**Mounting plate for a small robot's electronics, one design for two places**

- Datum: the plate's centre, long axis first, in mm. All fasteners are M3, with heads 5.6 mm across.
- On top: posts at (±36, 0); cell holders at (-36, ±18) and (-18, ±18); receiver at (18, 24) and (24, 12).
- At the rear: brackets at (±24, -12); controller at (±36, -24) and (±42, 12); tail arms at (±18, 0) and (±36, 24).
- Pupils will add their own pieces, so other positions should be open too.
- A head must find a full seat at any hole.
- Load: the 1.1 kg robot may be lifted by the top plate, through its two posts.
- Indoors, 20,000 a year.

Every listed position is a multiple of 6 mm, so a full 6 mm grid serves both places and leaves the rest free for pupils. Seventeen by eleven cells plus a 1 mm margin make 103 x 67 mm. The plate is 6 mm thick, in ABS.

165 cells have a 3.4 mm hole right through. A solid plate between them would be heavy and slow to cool, so a 2.8 mm square core passes through wherever four cells meet. Turned by 45°, each core shows a flat to the nearest holes, at least 2.84 mm from their centres. An M3 head has a radius of 2.8 mm, so it still sits on a whole ring. The wall between hole and core is at least 1.0 mm.

The other 22 cells, on the rim, have blind holes from the side, 3.2 mm wide and 5 deep. The pins for all the upright holes and cores stand on the mould half with the ejectors, so that the plate stays there when the mould opens, and four slides form the edges. If these 325 openings had straight walls, the plate would shrink onto the pins and jam. So they have 1° of draft: the holes widen from 3.4 mm at the top to 3.6 at the underside, and the cores from 2.6 to no more than 2.8, so that the heads keep their seat. The 22 blind holes have the same draft for the slides' pins: from 3.2 mm at the bottom to 3.4 at the mouth.

The model, in build123d:

```python
"""Deck. Its long axis, which the brief names first, lies along y here; its underside is z = 0."""

import math
from build123d import *

PITCH = 12  # twice the pitch of the plate's cells
HOLE = 3.4  # ISO 273 clearance for M3
ROOT_R = 0.7  # in the inside corners of mouldings
CORE_DRAFT = math.tan(math.radians(1))  # upright holes and cores widen toward the underside, sockets toward their mouths
CELL_PITCH = PITCH / 2
DECK_ROWS, DECK_COLUMNS = 17, 11
DECK_L, DECK_W, DECK_T = DECK_ROWS * CELL_PITCH + 1, DECK_COLUMNS * CELL_PITCH + 1, 6
DECK_CORE = 2.8  # square cores between the holes leave a whole seat for a head or nut round each
DECK_SOCKET_D, DECK_SOCKET_DEPTH = 3.2, 5

MID = (Align.CENTER, Align.CENTER, Align.MIN)
TOP = (Align.CENTER, Align.CENTER, Align.MAX)


def deck_cells():
    """Every second cell of the rim has a socket from the side, save beside the corners on the short edges; the others are open from top to bottom."""
    upright, sockets = [], []
    for i in range(DECK_COLUMNS):
        for j in range(DECK_ROWS):
            x, y = (i - DECK_COLUMNS // 2) * CELL_PITCH, (j - DECK_ROWS // 2) * CELL_PITCH
            if i in (0, DECK_COLUMNS - 1) and j % 2:
                sockets.append(Plane((math.copysign(DECK_W / 2, x), y, DECK_T / 2), z_dir=(x, 0, 0)).location)
            elif j in (0, DECK_ROWS - 1) and i % 2 and 1 < i < DECK_COLUMNS - 2:
                sockets.append(Plane((x, math.copysign(DECK_L / 2, y), DECK_T / 2), z_dir=(0, y, 0)).location)
            else:
                upright.append((x, y))
    return upright, sockets


upright, sockets = deck_cells()
with BuildPart() as core:
    for z in (0, DECK_T):
        less = z * CORE_DRAFT
        with BuildSketch(Plane.XY.offset(z)):
            RectangleRounded(DECK_CORE - 2 * less, DECK_CORE - 2 * less, ROOT_R - less, rotation=45)
    loft(ruled=True)

with BuildPart() as deck:
    Box(DECK_W, DECK_L, DECK_T, align=MID)
    with Locations(*upright):
        Cone(HOLE / 2 + DECK_T * CORE_DRAFT, HOLE / 2, DECK_T, align=MID, mode=Mode.SUBTRACT)
    with GridLocations(CELL_PITCH, CELL_PITCH, DECK_COLUMNS - 1, DECK_ROWS - 1):
        add(core.part, mode=Mode.SUBTRACT)
    with Locations(*sockets):
        Cone(DECK_SOCKET_D / 2, DECK_SOCKET_D / 2 + DECK_SOCKET_DEPTH * CORE_DRAFT, DECK_SOCKET_DEPTH, align=TOP, mode=Mode.SUBTRACT)

result = deck.part
```
